In a laser engraving head, this bracket holds the scan head above a flat base plate, so that the beam enters it 72 mm above the plate. The scan head's side face has M5 threads 26 mm to each side of the beam and 24 mm above and below it, and two 4 mm pin holes at beam height, ±26 mm; the beam needs a clear 10 mm, and the mount of the next optic begins 25 mm from that face. With its lens the scan head weighs 2.1 kg, centred about 58 mm out, and the base takes M5 screws from below, in 5.5 mm holes 48 mm to each side of the beam and 7.5 mm from that face, toward the next optic. One goes into each of 30 machines a year, behind a closed hood.

Any tilt here moves the marks, so the bracket is one solid piece with no bend or weld. It is milled from 6061-T6, with its scanner face square to its foot, and black anodised against stray light.

It is 120 mm wide, 112 mm high and 15 mm thick, which leaves 10 mm to the next optic. The scan head's weight bends it about the middle of its thickness with 2.1 x 9.81 x (58 + 7.5) = 1,350 N mm. Up to beam height it tilts 1,350 x 72 / (69,000 x 33,750) = 0.04 mrad. That tilt is constant, and goes into the alignment.

The beam passes through a 14 mm hole, 2 mm clear all round. Two pins set the scan head's position on the bracket and four screws clamp it. With the next optic's mount 10 mm away these screws can't be drawn, so for service the bracket comes off the base with the scan head. Its foot has no pins: in the base's 5.5 mm holes it can shift 0.25 mm each way and turn 0.5 / 96 = 5 mrad, so the alignment must be done again each time. The foot has two M5 threads, 12 mm deep.

CAD program (CadQuery, mm):

```python
"""Scanner bracket, drawn where it stands in the head: the base plate's top is z = -37, the scan head's face is x = 138, and the beam runs along x at y = -231, z = 35."""

import cadquery as cq

HOOD_Z = (-49, 252)
HEAD_T = 12
BASE_TOP = HOOD_Z[0] + HEAD_T
LENS_AT = (90, -245)
MIRROR_GAP = 14
LIGHT_Z = 35
LIGHT_Y = LENS_AT[1] + MIRROR_GAP
SCANNER_X = (LENS_AT[0] - 68, LENS_AT[0] + 48)
SCANNER_BRACKET_T = 15
SCANNER_SCREWS = [(LIGHT_Y + y, LIGHT_Z + z) for y in (-26, 26) for z in (-24, 24)]
SCANNER_PINS = [(LIGHT_Y + y, LIGHT_Z) for y in (-26, 26)]
BRACKET_FEET = [(SCANNER_X[1] + SCANNER_BRACKET_T / 2, LIGHT_Y + y) for y in (-48, 48)]
PITCH = {3: 0.5, 4: 0.7, 5: 0.8, 6: 1, 8: 1.25, 10: 1.5, 12: 1.75, 16: 2, 20: 2.5}
CLEAR = {3: 3.4, 4: 4.5, 5: 5.5, 6: 6.6, 8: 9, 10: 11, 12: 13.5, 16: 17.5, 20: 22}


def tapped(body, m, depth):
    """Blind threads over their deeper core holes."""
    core = round(m - PITCH[m] + 0.01, 1)
    return (
        body.pushPoints(BRACKET_FEET)
        .circle(core / 2)
        .cutBlind(depth + 2 * PITCH[m])
        .pushPoints(BRACKET_FEET)
        .circle(m / 2)
        .cutBlind(depth)
    )


x0, x1 = SCANNER_X[1], SCANNER_X[1] + SCANNER_BRACKET_T
bracket = (
    cq.Workplane("XY", origin=(x0, LIGHT_Y, BASE_TOP))
    .box(SCANNER_BRACKET_T, 120, LIGHT_Z + 40 - BASE_TOP, centered=(False, True, False))
    .copyWorkplane(cq.Workplane("YZ", origin=(x1, 0, 0)))
    .pushPoints([(LIGHT_Y, LIGHT_Z)])
    .hole(14)  # for the beam
    .pushPoints(SCANNER_SCREWS)
    .hole(CLEAR[5])
    .pushPoints(SCANNER_PINS)
    .hole(4)
    .copyWorkplane(cq.Workplane("XY", origin=(0, 0, BASE_TOP)))
)
bracket = tapped(bracket, 5, 12)

result = bracket
```
